A crank drive needs a running surface for its shaft seal, and something to hold its output bearing on the shaft. One part does both; 360 a year.

Datum: the bearing's outer face, z outward.

- Output shaft: 18 mm across from z -4 to 7.5. Below z -4 it widens to 25 mm and carries the lower half of the bearing itself.
- Bearing inner ring: bore 25 mm, z -8 to 0, outside 32.2 mm at its face.
- Lip seal: for a 28 mm shaft, lip at z 2.8. It is pushed on from outside, over this part.
- Crank: its hub face stands at z 9.
- Motion: 120 degrees to and fro, at up to 500 deg/s.
- Rain, dust and grit reach the seal from outside; -40 to +49 °C.

Grit under the lip would soon score a soft shaft, so the sleeve is stainless 420, which can be hardened and still resists rain. It is turned and bored from bar in two chuckings, hardened, then ground in the bore and on both outer seats, and passivated.

The bore is 17.98 mm, a light press on the 18 mm shaft. A 25 mm seat enters the upper part of the bearing's inner ring. The step to 28 mm presses on the ring's face and holds the bearing.

The 28 mm land runs from z 0 to 6, with the lip near its middle. Beyond it, a taper falls to 25.3 mm at z 9, so the seal slides on without cutting its lip. The sleeve ends there, against the crank.

The walls are 3.5 mm at the bearing and 5 mm under the seal.

The model, in build123d:

```python
"""Output hub. A sleeve that is pressed on the output shaft, against the output bearing, a crossed roller. Hardened and ground for the lip seal, which goes on over the taper (DIN 3760).
The datum, the bearing's outer face, lies at z 61 here; z points outward."""

from build123d import *

Z = Vector(0, 0, 1)
PRESS = 0.02
LEAD = 0.4  # lead-in chamfer
ROLLER_AT = 53
CAP_FACE = 69
OUTPUT_SHAFT = 18
HUB_SEAT, HUB_LAND = (25, 57.7, ROLLER_AT + 8), (28, ROLLER_AT + 8, CAP_FACE - 2)  # ground, for the crossed roller and the lip seal
CRANK_A = 70


def point(frame, x=0, y=0, z=0):
    return (frame * Pos(x, y, z)).position


def heading(frame, way=Z):
    return point(frame, *way) - frame.position


HERE = Location()


def outline(points, r=0):
    """A closed outline; r rounds every corner, and a third number in a point rounds that one."""
    with BuildSketch(mode=Mode.PRIVATE) as sketch:
        ring = [tuple(p[:2]) for p in points]
        if sum(a[0] * b[1] - b[0] * a[1] for a, b in zip(ring, ring[1:] + ring[:1])) < 0:
            ring.reverse()
        Polygon(*ring, align=None)
        for p in points:
            if radius := p[2] if len(p) > 2 else r:
                fillet(sketch.vertices().sort_by_distance((p[0], p[1], 0))[0], radius)
    return sketch.sketch


def turned(profile, mode=Mode.ADD, frame=HERE):
    """Revolves an outline of (diameter, z) about the frame's z."""
    section = outline([(p[0] / 2, *p[1:]) for p in profile]).moved(frame * Plane.XZ.location)
    revolve(section.faces(), Axis(frame.position, heading(frame)), mode=mode)


(seat, start, shoulder), (land, _, end), bore = HUB_SEAT, HUB_LAND, OUTPUT_SHAFT - PRESS
with BuildPart() as hub:
    turned([(bore + 2 * LEAD, start - LEAD), (seat - 2 * LEAD, start - LEAD), (seat, start), (seat, shoulder), (land, shoulder), (land, end), (25.3, CRANK_A), (bore, CRANK_A), (bore, start)])

result = hub.part
```
